One fork of a sheet loader slides under the lifting head on four guide blocks; this part hangs the blocks from the head's frame. From the head's centre, with x along the fork's stroke, the blocks are at x = 560 and 840, y = ±870 mm. Each is 84 x 48 mm, with M6 threads on a 35 mm square. The frame's flat top offers 60 mm wide tubes along x at y = ±660 and y = 60, from x = 370 to 860. Cup stems and hoses rise at x = 620, y = 0 and ±600. An M12 x 1 switch looks down at x = 400, y = 755. With the fork fully open, screws in its rails at x = 420 and 480, y = ±870, need a tool from above. An inner block pulls down with up to 3.3 kN. Forty a year.

Four blocks on two rails only run freely if their seats lie in one plane, so a single plate carries them all. It is 10 mm S235, 525 x 1820 mm, laser-cut and welded onto the frame's tubes.

The blocks hang 180 mm outside the end tubes. With 3.3 kN spread at 45° over about 410 mm of plate, the bending stress is 3300 x 180 / 6830 = 87 MPa. The plate gives by about 1 mm there, which I accept.

After welding, 0.5 mm is ground off the underside at the block seats, in one setting, and the sixteen 6.6 mm screw holes are drilled. A large window between the end tubes lets cup stems and hoses through. Four 14 mm holes over the rails admit a hexagon key, and an M12 x 1 thread holds the switch.

The model, in build123d:

```python
"""Right guide plate."""

from collections import namedtuple
from build123d import *

DOWN = (0, 0, -1)
BOTH = (-1, 1)
Section = namedtuple("Section", "kind w h wall", defaults=(0, 0))
Bore = namedtuple("Bore", "at along d depth kind pitch sink", defaults=("plain", 0, 0))
FRAME_TUBE = Section("box", 60, 100, 5)
RIB = 10
Guide = namedtuple("Guide", "w h pitch screw hole bore sunk block_w block_l height lift pattern tapped")
HG25 = Guide(23, 22, 60, 6, 7, 11, 9, 48, 84, 40, 5.5, 35, 8)
FORK_RAIL_L = 1360
SEAT_STOCK, SEAT_MARGIN = 0.5, 5  # ground off the block seats after welding, and the seats' margin round the blocks
FRAME_X = 340
FRAME_Y = 660
FRAME_HALF = FRAME_TUBE.w / 2
GUIDE_OUT, GUIDE_WINDOW, FORK_BLOCK_X = 895, (420, 815), (560, 840)
ARM_Y = {-1: 790, 1: 870}  # left and right fork, staggered so that the arms pass
ARM_IN = 340
FORK_LUG_X = 400
FORK_SWITCH_Y = 755


def rect(x0, x1, y0, y1, r=0):
    with BuildSketch() as sketch:
        with Locations(((x0 + x1) / 2, (y0 + y1) / 2)):
            RectangleRounded(x1 - x0, y1 - y0, r) if r else Rectangle(x1 - x0, y1 - y0)
    return sketch.sketch


def discs(d, centres=((0, 0),)):
    with BuildSketch() as sketch:
        with Locations(*centres):
            Circle(d / 2)
    return sketch.sketch


def layer(sketch, z0, z1, mode=Mode.ADD, plane=Plane.XY):
    extrude(plane.offset(z0) * sketch, z1 - z0, dir=plane.z_dir, mode=mode)


def block(x0, x1, y0, y1, z0, z1, mode=Mode.ADD):
    layer(rect(*sorted((x0, x1)), *sorted((y0, y1))), z0, z1, mode)


def drill(holes):
    cutters = [Solid.make_cylinder(h.d / 2, h.depth, Plane(h.at, z_dir=h.along)) for h in holes]
    cones = [Solid.make_cone(h.sink / 2, 0, h.sink / 2, Plane(h.at, z_dir=h.along)) for h in holes if h.sink]
    cones += [Solid.make_cone(h.d / 2, 0, 0.3 * h.d, Plane(h.at, z_dir=h.along).offset(h.depth)) for h in holes if h.kind == "blind"]
    for tools in (cutters, cones):
        if tools:
            add(tools, mode=Mode.SUBTRACT)


def through(t, d, centres, kind="plain", pitch=0):
    """Holes through a plate."""
    return [Bore((x, y, t), DOWN, d, t, kind, pitch) for x, y in centres]


def with_stock(builder, **stock):
    """The finished piece, with the stock and hole list that its programs are written from."""
    piece = builder.part
    piece.stock = stock
    return piece


def plate(outline, t, windows=(), holes=(), seats=(), pilot=0):
    """A flat piece on z = 0, with cut windows, drilled holes, ground seats (side, x0, x1, y0, y1) and a milled pilot bore."""
    with BuildPart() as flat:
        layer(outline, 0, t)
        for window in windows:
            layer(window, 0, t, Mode.SUBTRACT)
        blank = flat.part
        for side, *edges in seats:
            block(*edges, *((t - SEAT_STOCK, t) if side > 0 else (0, SEAT_STOCK)), Mode.SUBTRACT)
        if pilot:
            layer(discs(pilot), 0, t, Mode.SUBTRACT)
        drill(holes)
    return with_stock(flat, thickness=t, blank=blank, holes=list(holes), seats=seats, pilot=pilot)


def rail_screws(guide, length):
    count = int((length - 30) // guide.pitch) + 1
    return [length / 2 + guide.pitch * (k - (count - 1) / 2) for k in range(count)]


def block_screws(guide, centres):
    return [(x + a * guide.pattern / 2, y + b * guide.pattern / 2) for x, y in centres for a in BOTH for b in BOTH]


RAIL_STOP_SCREWS = rail_screws(HG25, FORK_RAIL_L)[1:3]


def guide_screws(side):
    return block_screws(HG25, [(x, s * ARM_Y[side]) for x in FORK_BLOCK_X for s in BOTH])


side = 1

half, opening = ARM_Y[side] + 40, FRAME_Y - FRAME_HALF
access = discs(14, [(ARM_IN + x, s * ARM_Y[side]) for x in RAIL_STOP_SCREWS for s in BOTH])
holes = through(RIB, 6.6, guide_screws(side)) + through(RIB, 12, [(FORK_LUG_X, side * FORK_SWITCH_Y)], "tap", 1)
inner, wide = FORK_BLOCK_X[0] - HG25.block_l / 2 - SEAT_MARGIN, HG25.block_w / 2 + SEAT_MARGIN
seats = [(-1, inner, GUIDE_OUT, s * ARM_Y[side] - wide, s * ARM_Y[side] + wide) for s in BOTH]

result = plate(rect(FRAME_X + FRAME_HALF, GUIDE_OUT, -half, half, 10), RIB, [rect(*GUIDE_WINDOW, -opening, opening, 30), access], holes, seats)
```
